In the stator of a 600 Hz motor, copper wire has to be kept off the steel of each slot. Measured from the motor's axis, a slot is 9.5 mm wide and runs from radius 51 to a full round bottom at 85; the core is 200 mm long, with sharp edges at both ends. Wire is drawn in lengthwise, and a flat strip 0.76 mm thick then closes the slot at radius 51. The end windings begin 4 mm beyond each face of the core. The winding works on a 600 V supply, runs hot, stands in vacuum and is soaked in resin after winding. Every square millimetre lost to insulation is lost to copper. 7,200 pieces a year.

The liner has to insulate, survive wire being dragged along it and take up resin. Aramid paper does all three and stands the heat of the winding. At 0.3 mm it leaves 8.9 mm of the slot's 9.5 mm for copper.

It is one U-shaped piece, open toward the bore, so there is no seam where the wire presses on the steel. The closing strip fits between its two legs. At 206 mm it stands 3 mm out of each end of the core. That covers the sharp edges and still stops 1 mm short of the end windings.

A steel-rule die cuts the flat blanks, a cheap tool that suits 7,200 a year. Each blank is then formed hot over a mandrel, because a paper merely folded would spring away from the round bottom.

The part in build123d (millimetres):

```python
"""Slot liner."""

from build123d import *

CORE_L = 200
SLOT_W = 9.5
SLOT_IN = 51
SLOT_OUT = 85
LINER = 0.3
LINER_CUFF = 3


def slot_section(inset):
    """A round-bottomed stator slot along +x."""
    r, centre = SLOT_W / 2 - inset, SLOT_OUT - SLOT_W / 2
    with BuildSketch(mode=Mode.PRIVATE) as slot:
        with Locations((centre, 0)):
            Circle(r)
            Rectangle(centre - SLOT_IN, 2 * r, align=(Align.MAX, Align.CENTER))
    return slot.sketch


outer, inner = slot_section(0), slot_section(LINER)
with BuildPart() as liner:
    with BuildSketch(Plane.XY.offset(-LINER_CUFF)):
        add(outer)
        add(inner, mode=Mode.SUBTRACT)
    extrude(amount=CORE_L + 2 * LINER_CUFF)

result = liner.part
```
